This partition stands in the front of a robot vacuum's clear dust cup. Air and dirt rise behind the cup's front wall; it leads them into the dust space and keeps dirt from falling back.

- Datum: the hood's rear face is y 0, forward positive; the cup's floor is z 0; mm.
- Cup inside: oval, 99 × 58.1 at z 0, 114.2 × 59.1 at z 26.7, centred at y −20.
- Inlet in the floor: 46 × 4.4 at y 5.1, 1.1 L/s.
- Guides: ribs behind the hood from x ±38.1 outward, front faces at y −0.05 at the floor, leaning back to −0.3 at z 25.4; between them a sill 1.3 high.
- Front wall has a window 2.2 wide, z 23.2 to 25.3, to hold the hood.
- The lid begins at z 26.9.
- Rubber flap 57 × 18 × 0.3 hangs on the rear face, centre z 15.
- Pulled out by hand for washing. 200,000 a year.

The hood closes the space above the inlet and lets air through one opening behind the flap. That opening is 52 by 11 mm, almost three times the inlet's area, so the air slows and drops its dirt. The flap covers it by 2 mm or more on each side, and keeps a 5 mm strip above it for its glue.

The body is a 1.5 mm plate with a 1.3 mm roof that runs forward to the cup's wall. At both ends a land leans like the guide ribs, so the hood slides down loosely and only fits closely once it is home. A narrow nose on the roof snaps 0.5 mm into the window. It is ramped both ways, so a pull on the finger tab at the top frees it.

I mould it in ABS and draw it square to the plate. Opening, roof, tab and nose then all form without a slide.

The part in build123d (millimetres):

```python
"""Inlet hood. It is drawn in the robot's coordinates: the hood's rear face is at y 7.5 and the cup's floor at z 28."""

import math
from build123d import *

CUT, KEEP = Mode.SUBTRACT, Mode.INTERSECT
SIDES = (-1, 1)
WALL = 1.5
CORNER_R = WALL / 2
CUP_Y = -12.5
CUP_Z = 26.5
CUP_TOP = 56.5
CUP_WALL = 1.4
CUP_MOUTH, CUP_FOOT = (118, 62), (101, 60.8)
CUP_FLOOR = CUP_Z + WALL
OPENING = (126.2, 70.2)
OPENING_Y = -13
DISH_Z = 55.8
HOOD_Y = 7.5
PARTITION_TOP = 54.7
PARTITION_GAP = 0.04
GUIDE_LEAN = 0.25
GUIDE_LAP = 1.9
DETENT_W, DETENT_BITE, DETENT_Z = 1.4, 0.5, 50.9  # width, bite and foot of the nose that snaps into the window of the cup's front wall
EAVE_W, EAVE_Y, TAB_W, TAB_Y = 58, 5.5, 7, 2.5
MOUTH = (52, 11)
MOUTH_Z = 41.5
TAB_Z, TAB_T = PARTITION_TOP - 2, 1.3
SPOUT_H = 6.4
SEAL_BAND = 3
SEAL_LEAN, SEAL_BITE = 13, 0.2  # lean and squeeze of the foam seal at the cup's outlet, in its back wall; here they only serve to find SPOUT_TOP, which is also the top of the hood's window
ROOF_Z = 53.4  # underside of the partitions' roofs
FOAM = 2


def block(xs, ys, z0, z1, taper=0, both=False, place=Location(), mode=Mode.ADD):
    """A rib, pad or pocket of full size at z0 that tapers toward z1; both: also on the other side."""
    with BuildSketch(place * Plane.XY.offset(z0)) as plan:
        with Locations(*[(s * sum(xs) / 2, sum(ys) / 2) for s in (SIDES if both else (1,))]):
            Rectangle(xs[1] - xs[0], ys[1] - ys[0])
    extrude([face if z1 > z0 else -face for face in plan.sketch.faces()], abs(z1 - z0), taper=taper, mode=mode)


def across(points, x0, x1, both=False, mode=Mode.ADD):
    """A prism through (y, z) points from x0 to x1; both: also on the other side."""
    for start in (x0, -x1) if both else (x0,):
        with BuildSketch(Plane.YZ.offset(start)) as section:
            Polygon(*points, align=None)
        extrude(section.sketch, x1 - x0, dir=(1, 0, 0), mode=mode)


def oval(size, y, z, grow=0):
    with BuildSketch(Plane.XY.offset(z)) as plan:
        with Locations((0, y)):
            SlotOverall(size[0] + 2 * grow, size[1] + 2 * grow)
    return plan.sketch


def cup_size(z):
    """Length and width of the cup's outside at a height."""
    return [foot + (mouth - foot) * (z - CUP_Z) / (CUP_TOP - CUP_Z) for foot, mouth in zip(CUP_FOOT, CUP_MOUTH)]


def tub(grow, z0, z1, mode=Mode.ADD):
    """The cup's tapered shape, grown all round."""
    loft([oval(cup_size(z), CUP_Y, z, grow) for z in (z0, z1)], ruled=True, mode=mode)


def cup_half_width(y, z, grow):
    length, width = cup_size(z)
    return (length - width) / 2 + math.sqrt((width / 2 + grow) ** 2 - (y - CUP_Y) ** 2)


def seat_point(down, out=0):
    """The (y, z) of a point on the outlet's seat, so far down its slope and out from it."""
    lean = math.radians(SEAL_LEAN)
    return OPENING_BACK + down * math.sin(lean) + out * math.cos(lean), DISH_Z - down * math.cos(lean) + out * math.sin(lean)


OPENING_BACK = OPENING_Y - OPENING[1] / 2
SPOUT_TOP, SPOUT_Z = (seat_point(SEAL_BAND + down, FOAM - SEAL_BITE)[1] for down in (0, SPOUT_H))


def partition_outline(y):
    """A plate across the cup whose edges reach the end walls where these cross y. Its lower corners are cut for the cup's round ones, behind the sill."""
    foot, *side = [(cup_half_width(y, z, -CUP_WALL - PARTITION_GAP), z) for z in (CUP_FLOOR, CUP_FLOOR + CORNER_R, PARTITION_TOP)]
    corners = [(foot[0] - 1.3, CUP_FLOOR), *side]
    with BuildSketch(Plane.XZ) as face:
        Polygon(*corners, *[(-x, z) for x, z in corners[::-1]], align=None)
    return face.sketch


def guide_x(y, way):
    """Where the guide ribs of the partition at y begin; way points to the wall that it roofs."""
    return cup_half_width(y + way * WALL, CUP_FLOOR, -CUP_WALL) - GUIDE_LAP


def partition(y, way):
    """A plate at y with a roof that runs out to the cup's wall; way points to that wall."""
    wall = abs(CUP_Y + way * (cup_size(SPOUT_TOP)[1] / 2 - CUP_WALL) - y)
    detent = [(WALL / 2, DETENT_Z - 0.1), (wall - 0.25, DETENT_Z), (wall + DETENT_BITE, SPOUT_TOP - 2 * DETENT_BITE), (wall - PARTITION_GAP, SPOUT_TOP + PARTITION_GAP),
              (wall - PARTITION_GAP - 0.1, ROOF_Z + 0.3), (WALL / 2, ROOF_Z + 0.3)]
    roof = [(0, ROOF_Z - WALL), (WALL, ROOF_Z - WALL), (WALL, ROOF_Z - 0.05), (12, ROOF_Z + 0.08), (12, PARTITION_TOP - 0.13), (WALL, PARTITION_TOP), (0, PARTITION_TOP)]
    with BuildPart() as plate:
        with BuildSketch(Plane.YZ) as section:
            Polygon(*[(y + way * out, z) for out, z in roof][::way], align=None)
            fillet(section.vertices().sort_by_distance((y + way * WALL, ROOF_Z, 0))[0], CORNER_R)
            with Locations((y, ROOF_Z)):
                Rectangle(2 * WALL, 4 * WALL, mode=CUT)
        extrude(amount=cup_half_width(y + way * WALL, ROOF_Z, -CUP_WALL - PARTITION_GAP) - 0.1, both=True)
        tub(-CUP_WALL - PARTITION_GAP, CUP_FLOOR, CUP_TOP, KEEP)
        with BuildPart():
            # At both ends a land leans like the ribs that it lies on
            block((-CUP_MOUTH[0], CUP_MOUTH[0]), sorted((y, y + way * WALL)), CUP_FLOOR, PARTITION_TOP)
            across([(y, CUP_FLOOR), (y - way * GUIDE_LEAN, ROOF_Z), (y - way * GUIDE_LEAN, PARTITION_TOP), (y, PARTITION_TOP)], guide_x(y, way) + 0.5, CUP_MOUTH[0], both=True)
            extrude(partition_outline(y + way * WALL).moved(Location((0, y, 0))), 2 * WALL, both=True, mode=KEEP)
        # The detent is ramped both ways: it bows the cup's wall out, and lets go at about 5 N
        with BuildPart():
            across([(y + way * out, z) for out, z in detent], -DETENT_W, DETENT_W)
            with BuildSketch(Plane.XY.offset(DETENT_Z - 1)):
                Polygon(*[(s * (DETENT_W / 2 + (wall - out) / 70), y + way * out) for s in SIDES for out in (0, wall + 1)[::s]], align=None)
            extrude(amount=PARTITION_TOP - DETENT_Z + 1, dir=(0, 0, 1), mode=KEEP)
    return plate.part


with BuildPart() as hood:
    add(partition(HOOD_Y, 1))
    with BuildSketch(Plane.XY.offset(TAB_Z)):
        with Locations((0, HOOD_Y)):
            SlotOverall(EAVE_W, 2 * (HOOD_Y - EAVE_Y))
            SlotOverall(2 * (HOOD_Y - TAB_Y), TAB_W, rotation=90)
            Rectangle(2 * EAVE_W, 2 * TAB_W, align=(Align.CENTER, Align.MAX), mode=KEEP)
    extrude(amount=TAB_T)
    with BuildSketch(Plane.XZ.offset(-HOOD_Y)):
        with Locations((0, MOUTH_Z)):
            RectangleRounded(*MOUTH, 3)
    extrude(amount=-WALL, mode=CUT)

result = hood.part
```
